- Housing and cylinder of an air gripper; 1,500 a year; -5 to 60 °C, dusty.
- Datum: bore axis and front face; y rearward, z along jaw travel, x across.
- Piston: 32 mm, 7 bar; its seal sweeps y 71.7 to 86.9.
- Rod bush 16 x 8 from y 55; 14 mm rod seal ahead.
- Cover: 31.94 nose from y 89.9, 32.94 flange, rear face y 96.2; 33 x 1.2 circlip.
- Jaws 16.88 wide between 0.76 liners, to y 29.4; levers span 15.8; rod head reaches y 49.7.
- 6 x 36 pins along x: y 18.8, z ±11.25; y 34.5, z ±23.75 (517 N each).
- Two M5 ports on one narrow face; 6.25 mm round switches.
- Host: rear M6 pair and 4 mm dowel pair on opposite diagonals of 22 x 46; M6 22 apart on a narrow face, 46 apart on a broad face.
- Room: 42 x 72 x 110.

The switches need long grooves and the quantity pays for a die, so the body is a 6063-T6 extrusion, 37 x 64 mm, cut to 100 mm, milled and anodised.

The 32 mm bore leaves 2.5 mm at the broad faces. At 7 bar the hoop stress there is 0.7 x 16 / 2.5 = 4.5 MPa.

The slot is 18.5 mm wide to y 29.5 for jaws and liners, then 16 mm to y 50.3, which clears the rod's head by 0.6 mm. The step stops the liners and leaves thicker cheeks at the pivots.

Rod seal and bush go in from the bore, so the bush closes the seal's open seat. A 30° cone at y 94 leads the seals in and stops the cover.

The 2.5 mm air drillings stand at y 62.6 and 88.4, beyond the seal's sweep at both ends. Pin holes pass through both faces, so pins can be driven out, and M4 set screws in each cheek lock them.

The part in CadQuery (millimetres):

```python
"""Body. Origin: the bore's axis at the front face."""

from math import radians, tan
import cadquery as cq

BORE = 32
THREADS = {4: (3.3, 0.7, 5), 5: (4.2, 0.8, 5.6), 6: (5, 1, 6.4)}
RUN_OUT = 3  # pitches of drilled hole under a blind thread
POINT = 140  # carbide drills
BODY_L, BODY_H, BODY_T = 100, 64, 37
BODY_R, BODY_EDGE = 1, 0.5
JAW_SLOT_W, JAW_SLOT_L = 18.5, 29.5
LEVER_SLOT_W, LEVER_SLOT_L = 16, 50.3
GROOVE_W, GROOVE_R, GROOVE_LEDGE, GROOVE_NECK = 6.6, 0.8, 26.4, 5.6
SWITCH_D, SWITCH_Z = 6.5, 22.3  # seat for a 6.25 mm round cylinder switch
PIN_HOLE = 6.03
PIN_LEAD = 0.3  # in both broad faces
GUIDE_Y, GUIDE_SPAN = 18.8, 22.5
PIVOT_Y, PIVOT_SPAN = 34.5, 47.5
SET_X, SET_M = 14.2, 4
SET_WELL_D, SET_WELL_MOUTH, SET_WELL_L = 4.6, 5.4, 9  # the guide pins' set screws lie at the foot of wells
PORT_X, OPEN_PORT_Y, CLOSE_PORT_Y = 9.3, 62.6, 88.4
PORT_M, PORT_THREAD = 5, 6  # M5 x 0.8 fittings
PORT_MOUTH = 6  # a small countersink: the fitting's gasket seals on the flat face round it
AIRWAY_D, AIRWAY_END = 2.5, 10.5
BORE_FLOOR = 61
ROD_HOLE = 10.4  # clear of the rod, which runs in the bush
ROD_SEAL_D, ROD_SEAL_Y, ROD_SEAL_ROOM = 14, 51.8, 3.2  # an open seat, which the bush closes
BUSH_D = 16
SEAT_LEAD = 0.25  # of the seal's and the bush's seat
SEAT_D, SEAT_Y, LEAD_IN = 33, 94, 30  # the cover's seat starts in a cone that leads the seals of piston and cover into the bore
CLIP_GROOVE_D, CLIP_GROOVE_W, CLIP_Y = 34.7, 1.3, 96.1  # DIN 472, 33 x 1.2
MOUNT_M, MOUNT_THREAD, MOUNT_X, MOUNT_Z = 6, 9, 11, 23  # three mounting faces
UNDER_MOUNT_Y, SIDE_MOUNT_Y = 62, 76
DOWEL_D, DOWEL_L, DOWEL_DRILL, DOWEL_DRILL_L = 4.01, 4, 3.8, 5  # 4 H7 once anodised, for the host's dowels
TURNED_EDGE = 0.3
AXIS_Z, GUIDE_Z, PIVOT_Z = BODY_H / 2, GUIDE_SPAN / 2, PIVOT_SPAN / 2
PINS = [(y, side * z) for y, z in ((GUIDE_Y, GUIDE_Z), (PIVOT_Y, PIVOT_Z)) for side in (1, -1)]
PORTS = [(PORT_X, OPEN_PORT_Y), (-PORT_X, CLOSE_PORT_Y)]
BUSH_Y, LEAD_CONE = ROD_SEAL_Y + ROD_SEAL_ROOM, SEAT_LEAD / tan(radians(LEAD_IN))
SEAT_CONE = (SEAT_D - BORE) / 2 / tan(radians(LEAD_IN))


def drill_point(d):
    return d / 2 / tan(radians(POINT / 2))


def turned(profile):
    """A solid of revolution about Z, from its half section as (radius, z)."""
    return cq.Workplane("XZ").polyline(profile).close().revolve(360, (0, 0, 0), (0, 1, 0)).val()


def stepped_hole(mouth, *steps):
    """A countersunk hole down from z = 0, as (diameter, depth) steps, that ends in the drill's point."""
    d, depth = steps[0][0], (mouth - steps[0][0]) / 2
    profile = [(0, 0), (mouth / 2, 0)]
    for d, end in steps:
        profile += [(d / 2, -depth), (d / 2, -end)]
        depth = end
    return turned(profile + [(0, -depth - drill_point(d))])


def tapped_hole(size, thread):
    core, pitch, mouth = THREADS[size]
    return stepped_hole(mouth, (size, thread), (core, thread + RUN_OUT * pitch))


def facing(origin, outward):
    return cq.Location(cq.Plane(origin, normal=outward))


def switch_groove():
    """The switch groove in the upper narrow face."""
    ledge = (GROOVE_W - GROOVE_NECK) / 2
    seat = cq.Workplane("XZ").center(0, SWITCH_Z).circle(SWITCH_D / 2).extrude(-BODY_L)
    return (
        cq.Workplane("XZ")
        .moveTo(0, SWITCH_Z)
        .lineTo(GROOVE_NECK / 2, SWITCH_Z)
        .lineTo(GROOVE_NECK / 2, GROOVE_LEDGE - ledge)
        .lineTo(GROOVE_W / 2, GROOVE_LEDGE)
        .lineTo(GROOVE_W / 2, AXIS_Z - GROOVE_R)
        .tangentArcPoint((GROOVE_W / 2 + GROOVE_R, AXIS_Z), relative=False)
        .lineTo(0, AXIS_Z)
        .close()
        .extrude(-BODY_L)
        .mirror("YZ", union=True)
        .union(seat)
    )


sides = (1, -1)
groove = switch_groove()
body = (
    cq.Workplane("XY")
    .box(BODY_T, BODY_L, BODY_H, centered=(True, False, True))
    .edges("|Y").fillet(BODY_R)
    .faces("<Y or >Y").edges().chamfer(BODY_EDGE)
)

# the stepped slot between the cheeks, with its edges broken
for width, length in ((JAW_SLOT_W, JAW_SLOT_L), (LEVER_SLOT_W, LEVER_SLOT_L)):
    body = body.cut(cq.Workplane("XY").box(width, 2 * length, BODY_H))
    for side in sides:
        body = body.cut(
            cq.Workplane("XY", origin=(0, 0, side * (AXIS_Z - BODY_EDGE)))
            .rect(width, 2 * length)
            .workplane(offset=side * BODY_EDGE)
            .rect(width + 2 * BODY_EDGE, 2 * (length + BODY_EDGE))
            .loft(ruled=True)
        )
body = body.cut(
    cq.Workplane("XY")
    .polyline([
        (-JAW_SLOT_W / 2 - BODY_EDGE, 0), (JAW_SLOT_W / 2 + BODY_EDGE, 0),
        (JAW_SLOT_W / 2, BODY_EDGE), (-JAW_SLOT_W / 2, BODY_EDGE),
    ])
    .close()
    .extrude(AXIS_Z, both=True)
)

# switch grooves
body = body.cut(groove).cut(groove.rotate((0, 0, 0), (0, 1, 0), 180))

# rod hole, seats for the rod seal and the bush, bore, cover seat and circlip groove
body = body.cut(
    cq.Workplane("XY")
    .polyline([
        (0, LEVER_SLOT_L), (ROD_HOLE / 2 + TURNED_EDGE, LEVER_SLOT_L), (ROD_HOLE / 2, LEVER_SLOT_L + TURNED_EDGE),
        (ROD_HOLE / 2, ROD_SEAL_Y), (ROD_SEAL_D / 2, ROD_SEAL_Y),
        (ROD_SEAL_D / 2, BUSH_Y - LEAD_CONE), (ROD_SEAL_D / 2 + SEAT_LEAD, BUSH_Y), (BUSH_D / 2, BUSH_Y),
        (BUSH_D / 2, BORE_FLOOR - LEAD_CONE), (BUSH_D / 2 + SEAT_LEAD, BORE_FLOOR),
        (BORE / 2, BORE_FLOOR), (BORE / 2, SEAT_Y), (SEAT_D / 2, SEAT_Y + SEAT_CONE), (SEAT_D / 2, CLIP_Y),
        (CLIP_GROOVE_D / 2, CLIP_Y), (CLIP_GROOVE_D / 2, CLIP_Y + CLIP_GROOVE_W), (SEAT_D / 2, CLIP_Y + CLIP_GROOVE_W),
        (SEAT_D / 2, BODY_L - BODY_EDGE), (SEAT_D / 2 + BODY_EDGE, BODY_L), (0, BODY_L),
    ])
    .close()
    .revolve(360, (0, 0, 0), (0, 1, 0))
)

# four pins across the slot, each locked by a set screw in either cheek
guide_screws = [facing((a * SET_X, 0, b * GUIDE_Z), (0, -1, 0)) for a in sides for b in sides]
body = (
    body
    .pushPoints([facing((s * BODY_T / 2, y, z), (s, 0, 0)) for y, z in PINS for s in sides])
    .cskHole(PIN_HOLE, PIN_HOLE + 2 * PIN_LEAD, 90, BODY_T / 2)
    .pushPoints([facing((a * SET_X, PIVOT_Y, b * AXIS_Z), (0, 0, b)) for a in sides for b in sides])
    .cskHole(SET_M, THREADS[SET_M][2], 90, AXIS_Z - PIVOT_Z)
    .pushPoints(guide_screws)
    .hole(SET_M, GUIDE_Y)
    .pushPoints(guide_screws)
    .cutEach(lambda loc: stepped_hole(SET_WELL_MOUTH, (SET_WELL_D, SET_WELL_L)).moved(loc))
)

# air ports: the front one opens the jaws, the rear one closes them
ports = [facing((x, y, AXIS_Z), (0, 0, 1)) for x, y in PORTS]
body = (
    body
    .pushPoints(ports)
    .cskHole(AIRWAY_D, PORT_MOUTH, 90, AXIS_Z - AIRWAY_END)
    .pushPoints(ports)
    .cutEach(lambda loc: tapped_hole(PORT_M, PORT_THREAD).moved(loc))
)

# mounting faces: rear, lower narrow face, far broad face
body = (
    body
    .pushPoints(
        [facing((s * MOUNT_X, BODY_L, s * MOUNT_Z), (0, 1, 0)) for s in sides]
        + [facing((s * MOUNT_X, UNDER_MOUNT_Y, -AXIS_Z), (0, 0, -1)) for s in sides]
        + [facing((-BODY_T / 2, SIDE_MOUNT_Y, s * MOUNT_Z), (-1, 0, 0)) for s in sides]
    )
    .cutEach(lambda loc: tapped_hole(MOUNT_M, MOUNT_THREAD).moved(loc))
    .pushPoints([facing((-s * MOUNT_X, BODY_L, s * MOUNT_Z), (0, 1, 0)) for s in sides])
    .cutEach(lambda loc: stepped_hole(
        DOWEL_D + 2 * TURNED_EDGE, (DOWEL_D, DOWEL_L), (DOWEL_DRILL, DOWEL_DRILL_L)).moved(loc))
)

result = body
```
